Background: a crank's plastic grip is moulded open at its outer end. This part closes it for good and carries the grip's outer end on the crank's rod.

Measure from the grip's end face, outward positive.

- Grip: black ABS. Its bore is 17 mm at the face and narrows by 0.8° a side. The end face is 20.6 mm across in the flutes.
- Rod: 7 mm steel, ending at +7.3 mm with a 0.5 mm chamfer. The grip spins on it with about 0.25 mm of play.
- Loads: up to 50 N across the rod, and the palm's push along it, which must end on the rod's tip with 0.2 mm of end play.
- It must sit centred in the grip and never come off.
- Damp hands; it should match the grip.
- One per machine, 100,000 a year.

ABS like the grip's gives the same look and lets the two be welded ultrasonically, with no screw or glue. The cap is injection moulded and parted at its shoulder.

A hollow spigot, 16.94 mm across and 8 mm long, centres it with 0.03 mm a side. A pointed ridge, 0.4 mm high and 18.8 mm across, stands in the middle of the contact face, where it melts first and starts the weld.

Inside, a boss with a 7.25 mm bore widening to 7.5 mm at its mouth takes in 6.8 mm of the rod, up to the rod's chamfer. Because of the bore's draft, the rod bears at first only at the narrow end, by the chamfer. Over 1 mm of length there, 50 N is about 7 MPa, against a yield strength of about 40 MPa for ABS; wear then lengthens the contact. Its floor lies at 7.5 mm, 0.2 mm from the rod's tip, and takes the palm's push.

The floor is 2 mm thick because the outer face has a recess 1 mm deep. The spigot's wall is 1.2 to 1.4 mm and the boss's 1.4 to 1.7 mm, with 1° of draft on both.

The part in CadQuery (millimetres):

```python
"""Grip cap. Its spigot locates it in the grip; its boss is the grip's outer bearing, and its floor takes the hand's push."""

from math import radians, tan
import cadquery as cq

GRIP_D = 20
GRIP_CAP_L, GRIP_CAP_D, RECESS_D, RECESS = 10.5, 19, 13.5, 1
GRIP_BORE = 7.25
SPIGOT_L = 8
SPIGOT_D = 17
SPIGOT_PLAY = 0.03
BOSS_D = 10.4
RIDGE_D, RIDGE_H = 18.8, 0.4  # the energy director on the cap's shoulder, 90 degrees
GRIP_FLOOR = GRIP_CAP_L - RECESS - 2
DRAFT = 1


def revolved(profile):
    """A solid of revolution about Z from (radius, z) corners."""
    return cq.Workplane("XZ").polyline(profile).close().revolve(360, (0, 0, 0), (0, 1, 0))


def taper(length, angle=DRAFT):
    return length * tan(radians(angle))


spigot, inside = SPIGOT_D / 2 - SPIGOT_PLAY, SPIGOT_D / 2 - 1.3
cap = revolved([
    (0, GRIP_CAP_L - RECESS), (RECESS_D / 2 - 0.3, GRIP_CAP_L - RECESS), (RECESS_D / 2, GRIP_CAP_L),
    (GRIP_CAP_D / 2, GRIP_CAP_L), (GRIP_D / 2 + 0.2, 0),
    (RIDGE_D / 2 + RIDGE_H, 0), (RIDGE_D / 2, -RIDGE_H), (RIDGE_D / 2 - RIDGE_H, 0), (spigot, 0),
    (spigot - taper(SPIGOT_L - 1), 1 - SPIGOT_L), (spigot - 0.3, -SPIGOT_L),
    (inside, -SPIGOT_L), (inside - taper(SPIGOT_L + GRIP_FLOOR), GRIP_FLOOR), (BOSS_D / 2 + taper(GRIP_FLOOR), GRIP_FLOOR),
    (BOSS_D / 2, 0), (GRIP_BORE / 2 + taper(GRIP_FLOOR), 0), (GRIP_BORE / 2, GRIP_FLOOR), (0, GRIP_FLOOR)])
cap = cap.faces(">Z").edges(cq.selectors.RadiusNthSelector(-1)).fillet(1)
cap = cap.edges("%CIRCLE").filter(lambda e: abs(e.Center().z - GRIP_FLOOR) < 1e-4).fillet(0.4)

result = cap
```
